The electrics of a motorised prosthetic hand sit in its forearm on this piece, which also joins the hand to the wearer's socket. Datum: centre of the forearm's open end, z to the fingers, y to the back.
- Forearm: three lugs with M3 threads at (25, -3), (-12.5, -27), (-29.5, 11.5), faces at z 69. The inside there is about 69 × 65 mm and narrows upward. The rack goes in from below, its top between two lugs for the service cover, which leave 25.4 mm about x -8 at z 112, from y 10.2 to 14.5.
- Socket cup: bears at z 65, with M3 screws from below at (-24, 1), (16, 1), (0, 19).
- Battery: 30 × 13 × 55 mm, changed from below through a screwed hatch. Its lead is three 1.7 mm wires; its plug, 12 × 8.5 mm, must reach the board. The hatch has two M3 holes 40 mm apart, and its ribs hold the battery 7 mm above z 65.
- Board: 44 × 64 × 1.6 mm, centred at x -8, z 105, facing the back; M3 holes 36 × 56 mm apart.
- Six flat leads, 3.2 × 1 mm, come down from the actuators at x -17.4, -8 and 1.4, in pairs. Two round 1.6 mm leads come up from the muscle sensors.
- 10 N at a fingertip, 308 mm above the cup's face.
- Dry; 50 a year.

A push at a fingertip gives 10 × 308 = 3.1 N m at the cup's face, so the bottom is a bulkhead 4 mm thick across the whole forearm, with 1 mm of play to slide in. It is screwed up against the three lugs, and three inserts take the cup.

Above it stands a plate 44 mm wide and 2.5 mm thick. The battery's pocket is on its front, with 0.4 mm of play and 1.4 mm walls, and four posts 3.5 mm high carry the board on its back. Windows and a waist save material.

The battery's lead lies in a groove under the bulkhead, and its plug goes up through a 14 × 12 mm window, so rack and board stay in place for a change. A slit beside it grips the two round leads. It is 1.3 mm wide, 0.3 mm narrower than they are; at their own 1.6 mm it would guide them but not grip. A comb at the top holds the flat leads in pairs above their plugs.

All this is one piece in black PA12, by nylon powder printing, upright; its holes need no reaming.

CAD program (build123d, mm):

```python
"""Rack. A bulkhead that carries the socket cup below it, and the battery's pocket and the board's posts above."""

import math
from build123d import *

LEAD_IN = 0.3
BORE_EDGE = 0.15
LUG = 4
CLEAR_D = 3.2
INSERT_D, INSERT_L, INSERT_HOLE = 4, LUG, 6.5  # M3 heat-set insert and its blind hole
BORE_D = 4.5  # a running hole elsewhere in the hand; the rack has none
EYE_BORE = 3
SEAT_D = 5
KNUCKLES = {"little": (-35, -6, 264.5, -10), "ring": (-16, -6, 270.5, -6.5), "middle": (5.5, -6, 274, 0.5), "index": (26.5, -6, 271, 4)}
WALL = 2
SHELL = [(0, -43.5, 43, -42.5, 42.5, 2), (17, -42.5, 42, -41.5, 41, 2), (36, -41.7, 39.2, -39.5, 38.5, 2), (75, -40.2, 31.5, -35.5, 32, 2), (114, -39, 24.3, -31, 25.5, 2),
         (134, -38.3, 21.5, -30, 22.5, 2.1), (150, -37.7, 21, -30.5, 20, 2.2), (166, -38, 23, -34, 18.5, (2.3, 2.3, 2.4, 2.3)), (183, -39.5, 31.5, -36.5, 17.5, (2.5, 2.6, 2.6, 2.4)),
         (200, -40.5, 41, -33.5, 17, (2.9, 3.1, 2.8, 2.6)), (218, -41, 40.5, -30.5, 17, (3.8, 4, 3.6, 3.4)), (236, -42.3, 38.5, -30, 17.5, (4.8, 4.8, 4.4, 4.4)), (252, -43.5, 37.5, -30, 17.5, (5, 4.8, 4.4, 4.6)),
         (270, -44.5, 37.5, -30, 17.5, (5, 4.8, 4.4, 4.6))]
BOSS_D = 9  # bosses for inserts and screws
CUP_SCREWS = [(-24, 1), (16, 1), (0, 19)]
SENSOR_CABLE = 1.6
RACK_X, RACK_Y, RACK_W, RACK_TOP, RACK_WAIST = -8, (-7, -4.5), 44, 142, 18
COMB_W, COMB_T, COMB_Y, COMB_SLOT, COMB_MOUTH, COMB_LIP = 24.8, 2.6, 12.6, (3.6, 2.8), 1.3, 1.4  # each slot takes two flat leads, slipped in edgewise
BULKHEAD_Z, BULKHEAD_PLAY, RACK_SCREWS = (65, 69), 1, [(25, -3), (-12.5, -27), (-29.5, 11.5)]
BATTERY, BATTERY_PLAY, BATTERY_LIFT, POCKET_WALL = (30, 13, 55), 0.4, 7, 1.4
BATTERY_GROOVE, PLUG_WINDOW, PLUG_WINDOW_Y = (7, 2.2), (14, 12), 18
SENSOR_SLIT, SENSOR_SLIT_Y, SENSOR_SQUEEZE = 4.6, 14.4, 0.3  # off that window; it is narrower than the sensors' leads, and so grips them
HATCH_SCREWS = 40
BOARD_Z = 105
BOARD_HOLES = (36, 56)
STANDOFF = 3.5
SOCKETS = {"index": (3, 2, -9.4, 28), "swing": (3, 2, 0, 28), "ring": (3, 2, 9.4, 28), "thumb": (3, 2, -9.4, 21), "middle": (3, 2, 0, 21), "little": (3, 2, 9.4, 21),
           "extensor": (3, 1.5, 16.4, -19.2), "flexor": (3, 1.5, 16.4, -13.4), "panel": (4, 2, 15.9, -7.6), "charger": (2, 2, -17.4, -19), "battery": (3, 3.96, 5.4, -26), "switch": (2, 3.96, -6, -26)}
LEAD_X = sorted({RACK_X - SOCKETS[name][2] for name in KNUCKLES})  # where the actuators' leads pass the comb, in pairs
BATTERY_LEAD_X = RACK_X - SOCKETS["battery"][2]
BOARD_FRAME = Pos(RACK_X, RACK_Y[1] + STANDOFF, BOARD_Z) * Rot(0, 0, 180) * Rot(90, 0, 0)
HATCH_AT = (RACK_X, RACK_Y[0] - BATTERY_PLAY - BATTERY[1] / 2, BULKHEAD_Z[0])
BOARD_SCREWS = [(i * BOARD_HOLES[0] / 2, k * BOARD_HOLES[1] / 2) for i in (-1, 1) for k in (-1, 1)]


def flowing(rows, count):
    """Rows at even steps, on smooth curves through the given ones that never overshoot them."""
    rows = [(*r[:5], *(r[5] if isinstance(r[5], tuple) else [r[5]] * 4)) for r in rows]
    steps = [math.hypot(b[0] - a[0], max(abs(v - u) for u, v in zip(a[1:5], b[1:5]))) for a, b in zip(rows, rows[1:])]
    rates = [[(v - u) / h for u, v in zip(a, b)] for a, b, h in zip(rows, rows[1:], steps)]
    slopes = [rates[0], *([2 * p * q / (p + q) if p * q > 0 else 0 for p, q in zip(a, b)] for a, b in zip(rates, rates[1:])), rates[-1]]
    out = []
    for i in range(count):
        s, k = i * sum(steps) / (count - 1), 0
        while k < len(steps) - 1 and s > steps[k]:
            s, k = s - steps[k], k + 1
        t, h = s / steps[k], steps[k]
        out.append([(1 + 2 * t) * (1 - t) ** 2 * a + t * (1 - t) ** 2 * h * p + t * t * (3 - 2 * t) * b + t * t * (t - 1) * h * q for a, b, p, q in zip(rows[k], rows[k + 1], slopes[k], slopes[k + 1])])
    return out


def outline(points, radius=0, corners=None, discs=()):
    """A polygon with rounded corners (all, or those at the points given), joined with discs (centre, radius)."""
    with BuildSketch(mode=Mode.PRIVATE) as sketch:
        if points:
            area = sum(a[0] * b[1] - a[1] * b[0] for a, b in zip(points, [*points[1:], points[0]]))
            Polygon(*(points if area > 0 else points[::-1]), align=None)
        if radius:
            fillet([v for v in sketch.vertices() if corners is None or any(math.dist((v.X, v.Y), c) < 0.01 for c in corners)], radius)
        for centre, r in discs:
            with Locations(centre):
                Circle(r)
    return sketch.sketch


def strut(*discs):
    """Discs (centre, radius), each joined to the next by their tangents."""
    with BuildSketch(mode=Mode.PRIVATE) as sketch:
        for (a, ra), (b, rb) in zip(discs, discs[1:]):
            way, spread = math.atan2(b[1] - a[1], b[0] - a[0]), math.acos((ra - rb) / math.dist(a, b))
            rim = lambda c, r, turn: (c[0] + r * math.cos(way + turn), c[1] + r * math.sin(way + turn))
            with BuildLine():
                ThreePointArc(rim(a, ra, spread), rim(a, ra, math.pi), rim(a, ra, -spread))
                Line(rim(a, ra, -spread), rim(b, rb, -spread))
                ThreePointArc(rim(b, rb, -spread), rim(b, rb, 0), rim(b, rb, spread))
                Line(rim(b, rb, spread), rim(a, ra, spread))
            make_face()
    return sketch.sketch


def plate(sketch, x0, x1, edge=0, at=Location(), plane=Plane.YZ):
    """A side view drawn out from x0 to x1, with its two rims rounded."""
    with BuildPart(mode=Mode.PRIVATE) as part:
        extrude(plane.offset(x0) * sketch, amount=x1 - x0, dir=plane.z_dir)
        if edge:
            sides = part.faces().filter_by(plane)
            fillet([e for face in sides for e in face.edges()], edge)
    return part.part.moved(at)


def disc(centre, r):
    return outline((), discs=[(centre, r)])


def block(x, y, z, radius=0):
    """A box between two values of x, y and z, its upright edges rounded."""
    return plate(outline([(x[0], y[0]), (x[1], y[0]), (x[1], y[1]), (x[0], y[1])], radius), *z, plane=Plane.XY)


def hole(place, d, depth, through=True):
    """A hole from a place along its z, with a lead-in at each mouth."""
    r, edge = d / 2, BORE_EDGE if d in (BORE_D, SEAT_D, EYE_BORE) else LEAD_IN
    end = [(r, depth - edge), (r + edge, depth), (0, depth)] if through else [(r, depth), (0, depth)]
    with BuildPart(mode=Mode.PRIVATE) as part:
        revolve(Plane.XZ * outline([(0, 0), (r + edge, 0), (r, edge), *end]), Axis.Z)
    return part.part.moved(place)


def shaft(place, d, z0, z1):
    return plate(disc((0, 0), d / 2), z0, z1, at=place, plane=Plane.XY)


def cut(*solids):
    add(list(solids), mode=Mode.SUBTRACT)


def cuff(z, inset):
    """The forearm's section at z, that far inside its skin."""
    _, x0, x1, y0, y1, *_ = min(flowing(SHELL, 1000), key=lambda row: abs(row[0] - z))
    with BuildSketch(Plane.XY.offset(z), mode=Mode.PRIVATE) as sketch:
        with Locations(((x0 + x1) / 2, (y0 + y1) / 2)):
            Ellipse((x1 - x0) / 2 - inset, (y1 - y0) / 2 - inset)
    return sketch.sketch


def from_back(sketch, y0, y1):
    """An outline in x and z, drawn out from y0 to y1."""
    return plate(sketch, -y1, -y0, plane=Plane.XZ)


def hatch_screws():
    return [(RACK_X + side * HATCH_SCREWS / 2, HATCH_AT[1]) for side in (-1, 1)]


(z0, z1), (y0, y1), (bx, by, _) = BULKHEAD_Z, RACK_Y, HATCH_AT
w, t, top = BATTERY[0] / 2 + BATTERY_PLAY, BATTERY[1] / 2 + BATTERY_PLAY, z0 + BATTERY_LIFT + BATTERY[2] + BATTERY_PLAY
with BuildPart() as part:
    extrude(cuff(z1, WALL + BULKHEAD_PLAY), amount=z0 - z1)
    add(block((RACK_X - RACK_W / 2, RACK_X + RACK_W / 2), RACK_Y, (z1 - 1, RACK_TOP), 1))
    add(block((bx - w - POCKET_WALL, bx + w + POCKET_WALL), (by - t - POCKET_WALL, y1 - 1), (z1 - 1, top + POCKET_WALL), 3))
    add([shaft(Pos(*at, z0), BOSS_D, 0, INSERT_HOLE + 1.5) for at in hatch_screws()])
    add([shaft(BOARD_FRAME * Pos(*at), BOSS_D - 1.2, -STANDOFF - 1, 0) for at in BOARD_SCREWS])
    cut(block((bx - w, bx + w), (by - t, by + t), (z0 - 1, top), 1.5))
    cut(block((bx - w + 5, bx + w - 5), (by - t - 3, y1 + 1), (z1 + 10, top - 8)), block((bx - w - 3, bx + w + 3), (by - t + 3, by + t - 3), (z1 + 14, top - 8)))  # windows
    cut(block((RACK_X - COMB_W / 2 + 3, RACK_X + COMB_W / 2 - 3), (y0 - 1, y1 + 1), (top + POCKET_WALL + 2, RACK_TOP - COMB_T - 2)))
    cut(*[from_back(strut(((x, BOARD_Z - RACK_WAIST), 4), ((x, BOARD_Z + RACK_WAIST), 4)), y0 - 1, y1 + 1) for x in (RACK_X - RACK_W / 2, RACK_X + RACK_W / 2)])
    # the way of the battery's lead and plug, and the slit for the sensors' leads
    x, (wide, deep), (a, b) = BATTERY_LEAD_X, BATTERY_GROOVE, (v / 2 for v in PLUG_WINDOW)
    cut(block((x - wide / 2, x + wide / 2), (by, PLUG_WINDOW_Y), (z0 - 1, z0 + deep)), block((x - a, x + a), (PLUG_WINDOW_Y - b, PLUG_WINDOW_Y + b), (z0 - 1, z1 + 1), 1.5))
    cut(block((x - a - SENSOR_SLIT, x), (SENSOR_SLIT_Y - (SENSOR_CABLE - SENSOR_SQUEEZE) / 2, SENSOR_SLIT_Y + (SENSOR_CABLE - SENSOR_SQUEEZE) / 2), (z0 - 1, z1 + 1), 0.6))
    cut(*[hole(Pos(*at, z0), INSERT_D, INSERT_HOLE, False) for at in hatch_screws()])
    cut(*[hole(BOARD_FRAME * Pos(*at) * Rot(180, 0, 0), INSERT_D, INSERT_L + 0.9, False) for at in BOARD_SCREWS])
    cut(*[hole(Pos(*at, z0), CLEAR_D + 0.2, z1 - z0) for at in RACK_SCREWS])
    # a comb holds the actuators' leads above their plugs
    (sw, sd), back = (v / 2 for v in COMB_SLOT), COMB_Y + COMB_SLOT[1] / 2 + COMB_LIP
    add(block((RACK_X - COMB_W / 2, RACK_X + COMB_W / 2), (y1 - 1, back), (RACK_TOP - COMB_T, RACK_TOP), 1))
    for x in LEAD_X:
        cut(block((x - sw, x + sw), (COMB_Y - sd, COMB_Y + sd), (RACK_TOP - 5, RACK_TOP), 0.5), block((x - COMB_MOUTH / 2, x + COMB_MOUTH / 2), (COMB_Y, back), (RACK_TOP - 5, RACK_TOP)))
    cut(*[hole(Pos(*at, z0), INSERT_D, z1 - z0) for at in CUP_SCREWS])

result = part.part
```
